We need the sleeve that carries the front end of a hardness tester and passes knocks and torque from the support ring into the case. Zero is its front face; z runs rearward.

- Support ring: a 12 mm neck presses on the front face with 30 N.
- Guide tube: M9 x 0.5 male thread, 10 mm shoulder at z = 4.
- Coil bobbin: 14.4 across, behind that shoulder. Two thin leads must get out sideways near z = 27.
- Loading tube: 12.7 across, slides in from the rear as far as z = 28.
- Case: a 2 mm wall with a 16 mm hole from z = 21.5 and a 1.2 mm rib with a 16 mm hole at z = 48.5. Two opposed 5 mm dowels at z = 27.6 reach to 6.7 mm from the axis and must take 2 N·m.
- Room inside the case: 9 mm from the axis up to z = 32, 8.2 beyond.

Hand-held, dry, 3,000 a year.

Two seats 26 mm apart let the sleeve carry a side knock as a beam, so it runs from the ring right back to the second seat, 50 mm in all. I turn it from 6061 bar, drill the cross holes and anodise it with the threads masked.

The front is 19.5 across, with a 1.5 mm rounded edge. A groove 16 across and 2.2 wide takes the case's 2 mm wall. Behind it the diameter rises to 17.6 for 7.8 mm, because the dowels bear there. At 2 N·m each carries about 125 N, which gives 16 MPa on the 1.55 mm wall. The tail drops back to 16 to fit the second seat and the narrower room.

The 14.5 bore leaves 0.05 mm round the bobbin and 0.9 round the loading tube. A 4 mm end wall holds the M9 thread and gives the guide tube its shoulder face. Of the three 5.2 mm holes, two take dowels and one lets the leads out.

CAD program (OpenSCAD, mm):

```openscad
// Nose sleeve. The shells hold it at its groove and at its tail, so that a knock on the ring passes the guide tube by.

$fn = 96;

NECK_X = 27.5;
TAIL_SEAT_X = 54.5;
NOSE_X = 6;
NOSE_D = 19.5;
NOSE_EDGE_R = 1.5;
NOSE_WALL = 4;
NOSE_BORE = 14.5;
NOSE_GROOVE_D = 16;
NOSE_GROOVE_W = 2.2;
NOSE_FLANGE_D = 17.6;
NOSE_FLANGE_L = 7.8;
NOSE_GROOVE_Z = NECK_X - NOSE_X;
NOSE_L = TAIL_SEAT_X + 1.5 - NOSE_X;
NOSE_FLANGE_Z = NOSE_GROOVE_Z + NOSE_GROOVE_W;
DOWEL_HOLE_D = 5.2;
DOWEL_Z = NOSE_FLANGE_Z + NOSE_FLANGE_L / 2;
EDGE = 0.3;
RING_THREAD = 9;

module rod_x(d, x0, x1) {
    translate([x0, 0, 0]) rotate([0, 90, 0]) cylinder(d = d, h = x1 - x0);
}

// Half section of the sleeve: radius along x, height along y.
module nose_profile() {
    flange_top = NOSE_FLANGE_Z + NOSE_FLANGE_L;
    polygon(concat(
        [[RING_THREAD / 2, 0]],
        [for (a = [-90 : 5 : 0])
            [NOSE_D / 2 - NOSE_EDGE_R + NOSE_EDGE_R * cos(a), NOSE_EDGE_R + NOSE_EDGE_R * sin(a)]],
        [
            [NOSE_D / 2, NOSE_GROOVE_Z],
            [NOSE_GROOVE_D / 2, NOSE_GROOVE_Z],
            [NOSE_GROOVE_D / 2, NOSE_FLANGE_Z],
            [NOSE_FLANGE_D / 2, NOSE_FLANGE_Z],
            [NOSE_FLANGE_D / 2, flange_top - EDGE],
            [NOSE_FLANGE_D / 2 - EDGE, flange_top],
            [NOSE_GROOVE_D / 2, flange_top],
            [NOSE_GROOVE_D / 2, NOSE_L],
            [NOSE_BORE / 2, NOSE_L],
            [NOSE_BORE / 2, NOSE_WALL],
            [RING_THREAD / 2, NOSE_WALL]
        ]
    ));
}

module nose() {
    difference() {
        rotate_extrude() nose_profile();
        for (a = [0, 90, 180])  // two for the shells' dowels, one for the coil's leads
            translate([0, 0, DOWEL_Z]) rotate([0, 0, a]) rod_x(DOWEL_HOLE_D, 0, NOSE_D);
    }
}

nose();
```
